Pipes of 200 mm bore are the tightest that a 25 kg inspection crawler enters, and this tyre belongs to the wheel that it uses there. The hub is aluminium, 58 mm in diameter and 23 mm wide, with its inner face 63 mm from the crawler's centre plane; four 6 mm steel pins, which drive larger wheels, stand 8 mm out of its outer face on a 34 mm circle; the hull reaches 38 mm below the axle, the pipe's centre lies about 13.5 mm above it, and the next axles, 126 mm away, may carry 130 mm wheels. Allow for 22 N m on one wheel, wet and greasy walls, and 400 tyres a year.

In so small a pipe the wheel does not stand on its crown. It touches the wall near its outer edge, about 84 mm from the centre plane, where the wall slopes at nearly 60 degrees. So the tyre is a dome: 100 mm in diameter over its inner 10 mm, then rounded down to 74 mm at the outer face. It keeps 12 mm under the hull on a flat floor. In the pipe, though, the tips of the hub's pins clear the wall by only 0.4 mm, and scrape it once the tyre has sunk or worn by about 0.6 mm. The hub's designer is therefore asked to leave out all four, with their holes. This hub then can't drive a larger wheel; the tyre stays as it is.

The tread has to work on that shoulder. Twelve diamond-shaped recesses, each with a 4 mm stud in it, lie there, with notches between them at the crown. All are 3.5 mm deep, measured towards the axle, and leave a solid core. A plain band 3 mm wide closes the inner edge. The notches start at that band, but the diamonds only 75.5 mm from the centre plane, where the dome has fallen to their outer tips. Started at the band too, each diamond would run on under the crown, as a blind tunnel 9.5 mm long beneath only 1.2 mm of rubber, which would tear on a flat floor.

Natural rubber is moulded and bonded on the hub. At 22 N m the bond carries 759 N over 4,190 mm², or 0.18 MPa.

The model, in CadQuery:

```python
"""Middle tyre."""

import math

import cadquery as cq

WHEEL_IN = 63
HUB_FACE = 86
MIDDLE_HUB_R, MIDDLE_R, LUGS = 29, 50, 12
CELL_FROM = 75.5  # here the dome has fallen to the cells' outer tips, so that none runs on under the crown


def dome(less):
    start = (MIDDLE_R - less, WHEEL_IN + 10)
    end = (MIDDLE_HUB_R + 8 - less, HUB_FACE)
    u, v = end[0] - start[0], end[1] - start[1]
    chord = math.hypot(u, v)
    bulge = (25 - math.sqrt(25**2 - (chord / 2) ** 2)) / chord
    middle = ((start[0] + end[0]) / 2 + v * bulge, (start[1] + end[1]) / 2 - u * bulge)
    return (
        cq.Workplane("XZ")
        .moveTo(MIDDLE_HUB_R, WHEEL_IN)
        .lineTo(MIDDLE_R - less, WHEEL_IN)
        .lineTo(*start)
        .threePointArc(middle, end)
        .lineTo(MIDDLE_HUB_R, HUB_FACE)
        .close()
        .revolve(360, (0, 0, 0), (0, 1, 0))
    )


cell = (
    cq.Workplane("XY", origin=(0, 0, CELL_FROM))
    .polyline([(36, 0), (43.5, -7.5), (49, 0), (43.5, 7.5)])
    .close()
    .extrude(HUB_FACE - CELL_FROM)
    .edges("|Z")
    .fillet(1)
    .cut(cq.Workplane("XY", origin=(43, 0, CELL_FROM)).circle(4 / 2).extrude(HUB_FACE - CELL_FROM))
)
notch = (
    cq.Workplane("XY", origin=(0, 0, WHEEL_IN + 3))
    .polyline([(46, 0), (52, -8), (52, 8)])
    .close()
    .extrude(HUB_FACE - WHEEL_IN - 3)
    .edges("|Z and <X")
    .fillet(1)
    .rotate((0, 0, 0), (0, 0, 1), 180 / LUGS)
)

tyre = dome(0)
for shape in (cell, notch):
    for k in range(LUGS):
        tyre = tyre.cut(shape.rotate((0, 0, 0), (0, 0, 1), k * 360 / LUGS))
tyre = tyre.union(dome(3.5))

result = tyre
```
